Sensor leads from one flank of a robot tool end on a circuit board under a clear cover. This task is its outline, drilling and socket layout; the tracks follow from them. Datum: board centre, mm.
- Cover: 74 × 50 clear inside.
- Mounting: M3 screws with 5.5 heads at (±31, ±17), on 5 mm spacers.
- Beneath, on the leads' side: the aluminium foot of the lead comb, 4.5 high and 44 long, from 12 off the long centreline out to the board's edge.
- Sockets, 2 mm pole pitch, 0.6 pins 3.4 long below the seat, bodies 4.5 wide: eighteen with three poles (7.9 long), one with two, one with four (9.9 long).
- Leads arrive in a row along the long side, in order. Each plug must come out on its own.
- Circuit: a resettable fuse for 1.1 A, and logic that turns sixteen cap signals into "all present" and "all empty", each a low-side switch for 100 mA.
- The tool accelerates at 50 m/s². Ten a year.

Twenty sockets, each 4.5 mm wide, would take 90 mm in one line, and the cover has 74 mm. I set them in a zigzag instead, 3 mm from one to the next and 6.5 mm either side of the centreline. Neighbours in a line are then 6 mm apart, with 1.5 mm between their bodies, and the leads keep their order.

The sockets fill 61.5 mm, so a 70 × 44 mm board holds them and leaves 2 mm to the cover at each end. The longest body ends 11.5 mm from the centreline and the screw heads begin at 14.2 mm, so a driver has room. Along each long side, 10 × 56 mm stay free between the screw heads for the fuse and the logic, which are surface-mounted on top.

FR4 of 1.6 mm is the usual stock. The pins stand out 1.8 mm beneath it, and the spacers leave 3.2 mm under them. The comb's foot comes within 0.5 mm of the board, but it begins 12 mm from the centreline and the outermost pin ends at 9.8 mm, so no pin stands over it. The pole holes are 0.75 mm and the screw holes 3.2 mm. The board is etched, drilled and soldered.

CAD program (OpenSCAD, mm):

```openscad
// Junction board.

$fn = 96;

LEADS = 18;
TAIL_ROWS = [-50.5, -44];
BOARD_L = 70;
BOARD_W = 44;
BOARD_T = 1.6;
BOARD_HOLES = [for (x = [-31, 31], y = [-17, 17]) [x, y]];
BOARD_HOLE_D = 3.2;
SOCKET_STEP = 3;
SOCKET_ROW = 6.5;
SOCKET_COUNT = LEADS + len(TAIL_ROWS);
SOCKETS = [
    for (j = [0 : SOCKET_COUNT - 1])
        [(j - (SOCKET_COUNT - 1) / 2) * SOCKET_STEP, SOCKET_ROW * (j % 2 == 0 ? 1 : -1)]
];
// each pin-out has its own number of poles, so that plugs can't be swapped
LEAD_POLES = 3;
DOCK_POLES = 2;
TAIL_POLES = 4;
POLES = concat([for (i = [1 : LEADS]) LEAD_POLES], [DOCK_POLES, TAIL_POLES]);
POLE_PITCH = 2;
POLE_HOLE = 0.75;

module socket_holes(poles) {
    for (k = [0 : poles - 1])
        translate([0, (k - (poles - 1) / 2) * POLE_PITCH])
            circle(d = POLE_HOLE);
}

module board() {
    linear_extrude(height = BOARD_T)
        difference() {
            square([BOARD_L, BOARD_W], center = true);
            for (place = BOARD_HOLES)
                translate(place)
                    circle(d = BOARD_HOLE_D);
            for (j = [0 : SOCKET_COUNT - 1])
                translate(SOCKETS[j])
                    socket_holes(POLES[j]);
        }
}

board();
```
